- Inner face plate of the half of a cutlery handle that carries knife and spoon. It slides 4 mm along a matching plate on the other half, then lifts off.
- Datum: front pivot; y toward the tail, x toward the spine.
- It carries two headed studs at (4, 20.5) and (8.5, 68), with 1.8 mm tenons and 2.5 mm shoulders on the sliding face.
- Three rivets come from the tool side at (0, 0), (17.3, 58) and (0, 94), with the same tenon and shoulder.
- The knife turns against the tool side, so nothing may stand out there.
- The other plate, 0.15 mm away, has a sprung pip at (4, 44), 0.7 mm high and 1.4 mm across its top, which should click in and hold.
- That plate also has a slot 2.9 mm wide, from y = 72.75 to 79.45 at x = 8.5, meant to end the slide.
- A 50 N tug on the closed handle goes through the front stud.
- Edge to the supplied handle outline.
- Regularly rinsed. 100,000 a year.

Both faces have something sliding on them, so every fastening must end flush. Rivet holes are countersunk on the sliding face and stud holes on the tool side, each opposite its shoulder. A 1.9 mm hole opens at 90° to 2.8 mm, 0.45 mm deep, which leaves a 0.35 mm land in the 0.8 mm sheet.

The slide's stop costs no extra piece. A 2.5 mm peg is half-sheared out of the plate, 0.45 mm high. It crosses the 0.15 mm gap and enters the slot by 0.3 mm. After 4 mm it meets the slot's end.

The pip's seat is a 120° cone, 2.9 mm across with a 1.2 mm hole at its bottom. Its shallow flanks let a firm push lift the pip out again.

Cold-rolled 301 stainless needs no heat treatment and resists wear from the pip. One progressive die pierces, coins from both sides, shears the peg and blanks the outline, so all the holes keep their places to each other.

The model, in FreeCAD:

```python
"""Stud liner."""

import math

import FreeCAD as App
import Part
from FreeCAD import Vector

LINER_T = 0.8
PIVOT = (0, 0)
TAIL = (0, 94)  # set in so that its countersink keeps two thicknesses from the liner's edge
MIDDLE = (17.3, 58)  # the springs' fulcrum
RIVETS = [PIVOT, MIDDLE, TAIL]
TENON_HOLE = 1.9
SINK_D = 2.8
BELLY, SPINE, FRONT = -9.7, 11.6, -7
BODY = [(BELLY, FRONT, 9.5), (SPINE, FRONT, 9.5), (SPINE, 30, 75), (23.7, 62, 36), (15.7, 91, 22), (-3.5, 99, 6), (-7.7, 93, 5)]
GRIP_X = 3  # the belly is cut back so far for a grip on knife and cap lifter
GRIP = [(-6, 85, 5), (GRIP_X, 77, 12)]
LINER_BELLY = [(GRIP_X, 58, 30), (-7.5, 36, 30), (BELLY, 22, 30)]
STUDS = [(4, 20.5), (8.5, 68)]
PEG = (8.5, 78)
PEG_D = 2.5
PEG_H = 0.45
PIP = (4, 44)
SEAT_D, SEAT_HOLE, SEAT_CONE = 2.9, 1.2, 120  # the seated pip still bends the tongue 0.1, and 0.55 on its way out

UP, DOWN = Vector(0, 0, 1), Vector(0, 0, -1)


def outline(corners):
    """A closed wire from corners, each rounded to its radius."""
    arcs = []
    neighbours = zip(corners[-1:] + corners[:-1], corners, corners[1:] + corners[:1])
    for before, corner, after in neighbours:
        p, r = Vector(corner[0], corner[1], 0), corner[2]
        u = (Vector(before[0], before[1], 0) - p).normalize()
        v = (Vector(after[0], after[1], 0) - p).normalize()
        half = u.getAngle(v) / 2
        setback = r / math.tan(half)
        start, end = p + u * setback, p + v * setback
        middle = p + (u + v).normalize() * (r / math.sin(half) - r)
        arcs.append((start, middle, end))
    edges = []
    for (start, middle, end), following in zip(arcs, arcs[1:] + arcs[:1]):
        edges.append(Part.Arc(start, middle, end).toShape())
        edges.append(Part.LineSegment(end, following[0]).toShape())
    return Part.Wire(edges)


def liner_outline():
    return outline(BODY + GRIP + LINER_BELLY)


def countersunk(point, z, direction, hole_d, sink_d, angle):
    """The cutter for a countersunk through hole, sunk from height z."""
    position = Vector(point[0], point[1], z)
    depth = sink_d / 2 / math.tan(math.radians(angle / 2))
    hole = Part.makeCylinder(hole_d / 2, 2 * LINER_T, position, direction)
    return hole.fuse(Part.makeCone(sink_d / 2, 0, depth, position, direction))


liner = Part.Face(liner_outline()).extrude(Vector(0, 0, LINER_T))

for rivet in RIVETS:
    liner = liner.cut(countersunk(rivet, 0, UP, TENON_HOLE, SINK_D, 90))
for stud in STUDS:
    liner = liner.cut(countersunk(stud, LINER_T, DOWN, TENON_HOLE, SINK_D, 90))
liner = liner.cut(countersunk(PIP, 0, UP, SEAT_HOLE, SEAT_D, SEAT_CONE))

liner = liner.fuse(Part.makeCylinder(PEG_D / 2, PEG_H, Vector(*PEG, 0), DOWN))
liner = liner.cut(Part.makeCylinder(PEG_D / 2, PEG_H, Vector(*PEG, LINER_T), DOWN))

result = liner.removeSplitter()
Part.show(result)
```
